Design the right half of the store robot's white body; 30 a year. The other half meets it on the middle plane. Datum: the floor under the axle; x from the middle plane, y rearward.

- It runs from a band, top 174 up, 221 wide each way and 261 ahead and behind, to a head starting at 1,324.5, 139 wide each way, y = −125 to 95.
- It clears a deck 177 wide each way at z = 370, y = −174 to 157.
- M4 posts end at x = 175 (y ±86, z 345), 153 (y 0, z 720), 134 (y 0, z 1,200).
- Screen brackets, 132 wide and 120 high, pass through: the front one's centre moves from z = 905 to 1,040, with 25 mm for fingers beyond; the rear one is fixed at 840.
- The screens' backs lie at y = −132 and 104.
- Lenses, 20 mm: y 42, z 800, 975, 1,150.
- Speaker at z 1,268, fan at 561, both x 53, facing forward.
- Hands press with 50 N. Where they reach the seam, ribs 6 mm thick are glued inside along it; these snap to the other half's ribs, and rest on the deck and the frame inside.

A skin over a metre tall, at 30 a year, means vacuum forming: ABS, 2.6 mm thick, over one tool and then routed. It is drawn sideways, so the front and rear walls lean in by 3° from the seam to let it off the tool.

The wide skirt narrows quickly above the deck to a slim neck, which keeps the skin at least 4 mm behind the moving screen. Each half stops 0.3 mm short of the middle plane. Alone, so thin a free edge would bend far under a hand's 50 N; the glued ribs hold it.

The bracket openings are notches in the seam edge, 70 mm deep, so the half goes on sideways with both screens fitted. The front notch runs from z = 814 to 1,132. Its round ends leave about 26 mm beyond the bracket at each end of the travel.

At the four posts the skin dips into conical seats with a flat floor about 15 mm across, so the screw heads lie sunk and the skin bears on the posts. Lens holes are 24 mm, 2 clear all round. Fields of 4 mm holes serve speaker and fan: too small for a finger.

CAD program (build123d, mm):

```python
"""Right shell."""

import functools
import math
from build123d import *

HEM_Z = 175
NECK_Z = 1324
SHELL_WALL, SEAM, SEAM_DRAFT, SEAM_PAST = 2.6, 0.6, 3, 15
BODY_ROWS = [(150, 224, -264, 266, 3.7), (175, 219, -259, 259, 3.7), (240, 206, -244, 239, 3.7), (320, 194, -217, 206, 3.8), (400, 186, -180, 161, 4.1), (460, 180, -151, 122, 4.5),
             (515, 176, -134, 101, 4.8), (590, 171, -128, 98, 5.2), (800, 158, -127, 97, 5.5), (1000, 149, -126, 96, 5.8), (1185, 143, -125, 95, 6), (1350, 140, -125, 95, 6)]
VENT_D, VENT_PITCH, VENT_COLUMNS, VENT_X = 4, 14.5, 6, 53
SPEAKER_Z, SPEAKER_ROWS, FAN_Z, FAN_ROWS, FAN_PITCH = 1268, 6, 561, 7, 16
SEAT_D, SEAT_TAPER = 16, 58  # sunk screw seats in the flanks
NOTCH_W, NOTCH_R, NOTCHES = 140, 50, [(-142, 814, 1132), (112, 772, 908)]  # behind the screens: width, end radius, (y, from z, to z)
LENS_HOLE, SHELF_Y, SHELF_Z = 24, 42, (800, 975, 1150)  # shelf cameras in the right flank
POST = 16
POST_Y = 86
MAST_DECK_Z = 370
UPPER_POST_X = 167
UPPER_SEAT = 25
MAST = 40
MAST_X = 90
MAST_SIDE = MAST_X + MAST / 2
COVER_POSTS = [(720, 43), (1200, 24)]
SEATS = [(UPPER_POST_X + POST / 2 + SHELL_WALL, y, MAST_DECK_Z - UPPER_SEAT) for y in (-POST_Y, POST_Y)] + [(MAST_SIDE + long + SHELL_WALL, 0, z) for z, long in COVER_POSTS]
CLEAR = {3: 3.4, 4: 4.5, 5: 5.5, 6: 6.6, 8: 9}
RIGHT = (1, 0, 0)
LEFT = (-1, 0, 0)
LOW = (Align.CENTER, Align.CENTER, Align.MIN)


def facing(point, way):
    """The place at a point, with its z along a way."""
    return Location(Plane(point, x_dir=(0, 1, 0) if abs(way[0]) > 0.9 else (1, 0, 0), z_dir=way))


def boss(d, long, way, points, mode=Mode.ADD):
    with Locations(*[facing(p, way) for p in points]):
        Cylinder(d / 2, long, align=LOW, mode=mode)


def bore(d, deep, way, points):
    boss(d, deep, way, points, Mode.SUBTRACT)


def row_at(rows, z):
    """The row at a height, on curves that pass through the given rows and never overshoot them."""
    rates = [[(v - u) / (b[0] - a[0]) for u, v in zip(a, b)] for a, b in zip(rows, rows[1:])]
    slopes = [rates[0], *([2 * p * q / (p + q) if p * q > 0 else 0 for p, q in zip(a, b)] for a, b in zip(rates, rates[1:])), rates[-1]]
    k = min(max(sum(r[0] <= z for r in rows) - 1, 0), len(rows) - 2)
    h = rows[k + 1][0] - rows[k][0]
    t = (z - rows[k][0]) / h
    return [(1 + 2 * t) * (1 - t) ** 2 * a + t * (1 - t) ** 2 * h * p + t * t * (3 - 2 * t) * b + t * t * (t - 1) * h * q for a, b, p, q in zip(rows[k], rows[k + 1], slopes[k], slopes[k + 1])]


def flank(z, half, front, rear, n, draft=0.0, past=0.0, count=20):
    """Evenly spaced points on the +x half of a section, from front to rear, and the two end tangents. It runs past the seam, and leans in from there by the draft."""
    middle, deep, lean = (front + rear) / 2, (rear - front) / 2, math.tan(math.radians(draft))
    fine = []
    for k in range(1201):
        s, c = abs(math.sin(k * math.pi / 1200)), math.cos(k * math.pi / 1200)
        r = (s ** n + abs(c) ** n) ** (-1 / n)
        x = (half + past) * r * s - past
        fine.append((x, middle - (deep - lean * x) * r * c))
    run = [0.0]
    for a, b in zip(fine, fine[1:]):
        run.append(run[-1] + math.dist(a, b))
    points, i = [], 0
    for k in range(count + 1):
        s = run[-1] * k / count
        while i < len(run) - 2 and run[i + 1] < s:
            i += 1
        t = (s - run[i]) / (run[i + 1] - run[i])
        points.append(Vector(*(u + (v - u) * t for u, v in zip(fine[i], fine[i + 1])), z))
    return points, [Vector(way, lean).normalized() * (run[-1] / count) for way in (1, -1)]


def curve(points, ways):
    return Edge.make_spline(points, ways, parameters=list(range(len(points))), scale=False)


def body_section(z, wall=0.0):
    """Half of the body's section at a height, or the one that lies a wall's thickness inside it."""
    (here, ways), (above, _) = (flank(*row_at(BODY_ROWS, h), SEAM_DRAFT, SEAM_PAST) for h in (z, z + 1))
    outline, points = curve(here, ways), []
    for k, (p, q) in enumerate(zip(here, above)):
        out = outline.tangent_at(k / (len(here) - 1)).cross(Vector(0, 0, 1))
        points.append(p - out * wall * math.hypot(1, (q - p).dot(out)))
    return Wire([curve(points, ways), Edge.make_line(points[-1], points[0])])


@functools.cache
def body_half(wall, z0, z1, count=36):
    return Solid.make_loft([body_section(z0 + (z1 - z0) * k / count, wall) for k in range(count + 1)])


def seat_cones(grow):
    """The sunk seats of the body's screws, or what lies within a wall's thickness of them."""
    taper, deep = math.tan(math.radians(SEAT_TAPER)), 20
    r = SEAT_D / 2 + grow * math.tan(math.radians(45 - SEAT_TAPER / 2))
    cones = []
    for x, y, z in SEATS:
        with BuildPart(Plane.YZ.offset(x - grow), mode=Mode.PRIVATE) as cone:
            with Locations((y, z)):
                Cone(r, r + taper * deep, deep, align=LOW)
            fillet(cone.faces().sort_by(Axis.X)[0].edges(), 2 + grow)
        cones.append(cone.part.solid())
    return cones


def vent_spots():
    xs = [VENT_X + VENT_PITCH * (i - (VENT_COLUMNS - 1) / 2) for i in range(VENT_COLUMNS)]
    zs = [z + pitch * (k - (rows - 1) / 2) for z, rows, pitch in ((SPEAKER_Z, SPEAKER_ROWS, VENT_PITCH), (FAN_Z, FAN_ROWS, FAN_PITCH)) for k in range(rows)]
    return [(x, z) for z in zs for x in xs]


@functools.cache
def make_left_shell():
    """The +x half of the white body: one vacuum-formed skin with sunk seats, hole fields and notches for the screen brackets."""
    low, high = BODY_ROWS[0][0], BODY_ROWS[-1][0]
    outside, room = body_half(0, low, high), body_half(SHELL_WALL, low, high).cut(*seat_cones(SHELL_WALL))
    cones = seat_cones(0)
    with BuildPart() as shell:
        add(outside)
        split(bisect_by=Plane.YZ.offset(SEAM / 2), keep=Keep.TOP)
        split(bisect_by=Plane.XY.offset(HEM_Z), keep=Keep.TOP)
        split(bisect_by=Plane.XY.offset(NECK_Z), keep=Keep.BOTTOM)
        add(room, mode=Mode.SUBTRACT)
        add(cones, mode=Mode.SUBTRACT)
        with Locations(*[(x, -127, z) for x, z in vent_spots()]):
            Cylinder(VENT_D / 2, 36, rotation=(90, 0, 40), mode=Mode.SUBTRACT)
        with BuildSketch(Plane.YZ):
            for y, z0, z1 in NOTCHES:
                with Locations((y, (z0 + z1) / 2)):
                    SlotOverall(z1 - z0, 2 * NOTCH_R, rotation=90)
        extrude(amount=NOTCH_W / 2, mode=Mode.SUBTRACT)
        bore(CLEAR[4], 2 * SHELL_WALL, LEFT, SEATS)
    return shell.part


@functools.cache
def make_right_shell():
    left = make_left_shell()
    with BuildPart() as shell:
        add(left)
        bore(LENS_HOLE, 60, RIGHT, [(MAST_SIDE + 10, SHELF_Y, z) for z in SHELF_Z])
        mirror(about=Plane.YZ, mode=Mode.REPLACE)
    return shell.part


result = make_right_shell()
```
